Sawdust must stay out of the top of a press barrel, and oil must get in. The barrel's mouth is our datum: a 30 mm bore in a flat end face 43 mm across. A groove, 31.2 mm in diameter and 1.5 mm wide, starts 2 mm below the mouth. A fixed pin crosses the bore, its top 4.5 mm down.

The user takes this part off by hand or with a screwdriver now and then, to remove the shaft underneath, and presses it back. There is no load beyond that. It meets chain oil and cold workshops, and an ordinary oil can's spout should find its way in. We make 3,000 presses a year, one of these on each.

Snapping in and out of a groove wants a soft, tough material that stands oil and cold, so I mould it in LDPE. At 3,000 a year a small tool is justified.

The plug is 29.8 mm in diameter with a 1.2 mm wall, thin enough to give. Its bead is 30.7 mm, so it squeezes by 0.7 mm, about 2.3%, on its way through the 30 mm bore. The bead is ramped on both sides: it leads itself in and lets the cap be pried off. The plug reaches 3.6 mm down and stays 0.9 mm above the pin.

A 38 mm rim rests on the barrel's end face and gives the screwdriver an edge. The top is domed, 4.5 mm high with a 2 mm wall, so dust and chips tend to slide off. A 3.5 mm hole in the middle, opened to 5.5 mm, guides the spout. Side slides in the mould free the bead.

The model, in FreeCAD:

```python
"""Cap."""

import math

import FreeCAD as App
import Part
from FreeCAD import Vector

EDGE = 1
BREAK = 0.5
CAP_D, CAP_RIM, CAP_H, CAP_WALL, CAP_HOLE = 38, 1.5, 4.5, 2, 5.5
PLUG_D, PLUG_L, PLUG_WALL, BEAD_D, BEAD_W = 29.8, 3.6, 1.2, 30.7, 0.2
CATCH_DOWN = 2
OIL_D = 3.5


def dome_middle(radius, rim, top):
    """A point halfway out on the dome that is level at the axis and ends at the rim."""
    rise = top - rim
    sphere = (radius**2 + rise**2) / (2 * rise)
    return Vector(radius / 2, 0, top - sphere + math.sqrt(sphere**2 - (radius / 2) ** 2))


plug, bore, bead = PLUG_D / 2, PLUG_D / 2 - PLUG_WALL, BEAD_D / 2
crest = -CATCH_DOWN - (bead - plug)  # the bead is ramped both ways, so that the cap pries off
outer_top = Vector(0, 0, CAP_H)
outer_rim = Vector(CAP_D / 2, 0, CAP_RIM)
inner_rim = Vector(bore, 0, CAP_RIM - BREAK)
inner_top = Vector(0, 0, CAP_H - CAP_WALL)
outer_dome = Part.Arc(outer_top, dome_middle(CAP_D / 2, CAP_RIM, CAP_H), outer_rim).toShape()
side = Part.makePolygon(
    [
        outer_rim,
        Vector(CAP_D / 2, 0, 0),
        Vector(plug, 0, 0),
        Vector(plug, 0, -CATCH_DOWN),
        Vector(bead, 0, crest),
        Vector(bead, 0, crest - BEAD_W),
        Vector(plug - 0.1, 0, -PLUG_L),
        Vector(bore + 0.1, 0, -PLUG_L),
        inner_rim,
    ]
)
inner_dome = Part.Arc(
    inner_rim, dome_middle(bore, CAP_RIM - BREAK, CAP_H - CAP_WALL), inner_top
).toShape()
axis = Part.makeLine(inner_top, outer_top)
profile = Part.Face(Part.Wire([outer_dome] + side.Edges + [inner_dome, axis]))
cap = Part.Solid(profile.revolve(Vector(0, 0, 0), Vector(0, 0, 1), 360).Shells[0])

# the rims of the outer and the inner dome
rims = [
    e
    for e in cap.Edges
    if all(CAP_RIM - BREAK - 0.01 < v.Z < CAP_RIM + 0.01 for v in e.Vertexes)
]
cap = cap.makeFillet(EDGE, rims)

down = Vector(0, 0, -1)
hole = Part.makeCylinder(OIL_D / 2, CAP_H, outer_top, down)
sink = Part.makeCone(
    CAP_HOLE / 2, 0, CAP_HOLE / 2 / math.tan(math.radians(60 / 2)), outer_top, down
)
cap = cap.cut(hole.fuse(sink))

result = cap
Part.show(result)
```
